A brick clamp hangs from its crane by a bow shackle, and this piece joins the bow to the two side plates of the clamp's hanger. The bow is 32 mm round bar, bent to a 50 mm inside radius. The piece must be threaded on over one of the shackle's eyes, 72 mm in diameter and 34 mm wide, with its edges rounded to 8 mm. Measured from the point where it bears on the bow, the side plates start 7 mm below and run on down; they are 75 mm apart, 12.7 mm thick and 60 mm wide at the top. The crane's lug comes down to 94 mm above that point. The piece carries 24 kN, rocks a little on the bow, and passes on up to 1,060 Nm of torque about the vertical. It works outdoors, with grease. We need 40 a year.

The torque pushes the side plates opposite ways, with 1,060 / 0.088 = 12 kN each. An open arch would have to take that in its legs alone, so I make a closed ring, with a 15 mm foot that ties the plates together. It is flame-cut from 50.8 mm S355 plate, 75 mm wide to fill the gap between the plates. Its thickness gives the bow a broad seat against the torque.

The slot is 38 × 88 mm: the shackle's eye passes edgewise with 2 mm a side, and the 32 mm bow then has 3 mm a side. It is drilled and milled, because the bow bears in it. Both its edges are rounded to 12 mm, as a saddle for the curved bar. Above the slot stand 28 mm of steel, and 18.5 mm on each side, where the direct pull is only about 14 MPa. The top is a half round, well clear of the crane's lug.

CAD program (CadQuery, mm):

```python
"""Hanger crown. A closed link round the shackle's bow, which bears on its rounded saddle. Its thickness passes the torque to the bow, and its foot ties the two sides together against it."""

import cadquery as cq

T51 = 50.8
HANGER_GAP = 75
CROWN_T, CROWN_LEG = 28, 103
CROWN_SLOT_L, CROWN_SLOT = 88, 38  # passes the shackle's eye edgewise
SADDLE_R = 12

slot = (
    cq.Workplane("XY")
    .center(0, -CROWN_SLOT_L / 2)
    .slot2D(CROWN_SLOT_L, CROWN_SLOT, 90)
    .extrude(T51)
)

crown = (
    cq.Workplane("XY")
    .moveTo(-HANGER_GAP / 2, -CROWN_LEG)
    .lineTo(HANGER_GAP / 2, -CROWN_LEG)
    .lineTo(HANGER_GAP / 2, CROWN_T - HANGER_GAP / 2)
    .threePointArc((0, CROWN_T), (-HANGER_GAP / 2, CROWN_T - HANGER_GAP / 2))
    .close()
    .extrude(T51)
    .cut(slot)
    .faces("|Z")
    .edges(
        cq.selectors.BoxSelector(
            (-CROWN_SLOT / 2 - 1, -CROWN_SLOT_L - 1, -1),
            (CROWN_SLOT / 2 + 1, 1, T51 + 1),
            boundingbox=True,
        )
    )
    .fillet(SADDLE_R)
)

result = crown
```
